Two 4 mm steel plates carry the spring mechanism of an indoor circuit breaker, and three spacers must hold their inner faces 50 mm apart and parallel, each at a pair of 5.2 mm holes that face each other. At one of the three places the spacer is also a stop: two horns of a latch, 8.4 to 12.4 mm to either side of the middle, come to rest against its side 5 mm from its axis, and the springs of the latch and of its catch press them there with about 85 N in all. The same part should serve all three places, can't be adjusted once fitted, and is needed 9,000 times a year.

The plates need a fixed distance and the latch needs a round stop, so this is a plain bar, 10 mm in diameter and 50 mm long. The diameter follows from the stop, whose surface lies 5 mm from the axis; keeping it at the other two places makes one part out of three.

Bright bar arrives with a smooth surface at its final diameter, so the lathe only faces the ends and chamfers them by 0.4 mm. The faced ends set the plates' distance.

Each end is tapped M5, 10 mm deep. A 12 mm screw passes through 4 mm of plate and enters 8 mm, so it clamps before it reaches the end of the thread. Round the thread 2.5 mm of steel remains. With two threads in every piece, free-cutting steel 11SMnPb30 suits the work, and 85 N asks for nothing stronger. Zinc plating protects it indoors.

The part in FreeCAD (millimetres):

```python
"""Plate spacer."""

import FreeCAD as App
import Part
from FreeCAD import Vector

PLATE_IN = 25
ROD_D = 10


def spindle(start, end, diameter, edge=0.4):
    """A turned body: both ends are chamfered."""
    body = Part.makeCylinder(diameter / 2, end - start, Vector(start, 0, 0), Vector(1, 0, 0))
    rims = [e for e in body.Edges if isinstance(e.Curve, Part.Circle)]
    return body.makeChamfer(edge, rims)


def tapped_ends(body, start, end, thread, core, depth):
    holes = []
    for face, way in ((start, 1), (end, -1)):
        base, along = Vector(face, 0, 0), Vector(way, 0, 0)
        holes.append(Part.makeCylinder(thread / 2, depth, base, along))
        holes.append(Part.makeCylinder(core / 2, depth + 3, base, along))
    for hole in holes:
        body = body.cut(hole)
    return body


def make_plate_spacer():
    spacer = spindle(-PLATE_IN, PLATE_IN, ROD_D)
    return tapped_ends(spacer, -PLATE_IN, PLATE_IN, 5, 4.2, 10)


result = make_plate_spacer()
Part.show(result)
```
